A small robot rests its front on a loose nylon ball. This part keeps the ball in place when the robot rolls, bumps or is lifted.

Heights are above the floor, in mm:
- The ball is 9.5 across, with its centre at 4.75.
- A bearing seat, 9.8 across, sits above the ball from 7.5 up to the base plate. It takes the weight and must be held sideways.
- The base plate's underside is at 12.5. It has two 2.4 holes, 17.2 apart, either side of the ball.
- Nothing may hang lower than 2.

Sideways the ball can push with 9 N, the most that the tyres can grip. Classroom dust gets in and must get out again. Yearly need: 300.

The seat carries the weight, so the cup only guides and retains. That suits a PETG print, made with its mounting face on the bed.

The bore is 10.2 mm, which gives the ball 0.35 mm all round and also holds the seat. Toward the floor it narrows to a lip of 8.8 mm, less than the ball, so a lifted robot keeps it. The lip leans in by about 20°, which prints without support.

The outside is 14 mm, for a 1.9 mm wall. 9 N at the ball's centre, 7.75 mm below the plate, bends this ring by less than 1 N/mm². The rim ends 2.2 mm above the floor and is rounded by 1.7 mm, to ride over small edges.

Two bosses, 7 mm high, have 1.6 mm pilot holes for 2 mm thread-forming screws from above. Four slots just below the seat let dust out.

The part in CadQuery (millimetres):

```python
"""Caster cup."""

import cadquery as cq

CLEARANCE = 12.5  # under the base plate
PILOT = 1.6
CUP_D = 14
CUP_Z = 2.2
CUP_BOSS_D = 5.2
CUP_BOSS_Z = 5.5
CUP_APART = 17.2
CUP_VENT, CUP_VENT_Z = (2.6, 0.9), 6.4
BALL_D, CUP_BORE, CUP_LIP = 9.5, 10.2, 8.8


def pair(x, y):
    return [(x, y), (-x, y)]


bosses = (
    cq.Workplane("XY", origin=(0, 0, CUP_BOSS_Z))
    .slot2D(CUP_APART + CUP_BOSS_D, CUP_BOSS_D)
    .extrude(CLEARANCE - CUP_BOSS_Z)
)
socket = (
    cq.Workplane("XZ")
    .polyline([
        (0, CUP_Z),
        (CUP_LIP / 2, CUP_Z),
        (CUP_BORE / 2, BALL_D / 2 - 0.6),
        (CUP_BORE / 2, CLEARANCE),
        (0, CLEARANCE),
    ])
    .close()
    .revolve(360, (0, 0), (0, 1))
)
pilots = (
    cq.Workplane("XY", origin=(0, 0, CUP_BOSS_Z))
    .pushPoints(pair(CUP_APART / 2, 0))
    .circle(PILOT / 2)
    .extrude(CLEARANCE - CUP_BOSS_Z)
)
# slots that let dust out
vents = (
    cq.Workplane("XY", origin=(0, 0, CUP_VENT_Z))
    .polarArray(CUP_D / 2, 45, 360, 4)
    .rect(CUP_D - CUP_LIP, CUP_VENT[0])
    .extrude(CUP_VENT[1])
)

result = (
    cq.Workplane("XY", origin=(0, 0, CUP_Z))
    .circle(CUP_D / 2)
    .extrude(CLEARANCE - CUP_Z)
    .faces("<Z")
    .edges()
    .fillet(1.7)
    .union(bosses)
    .cut(socket)
    .cut(pilots)
    .cut(vents)
)
```
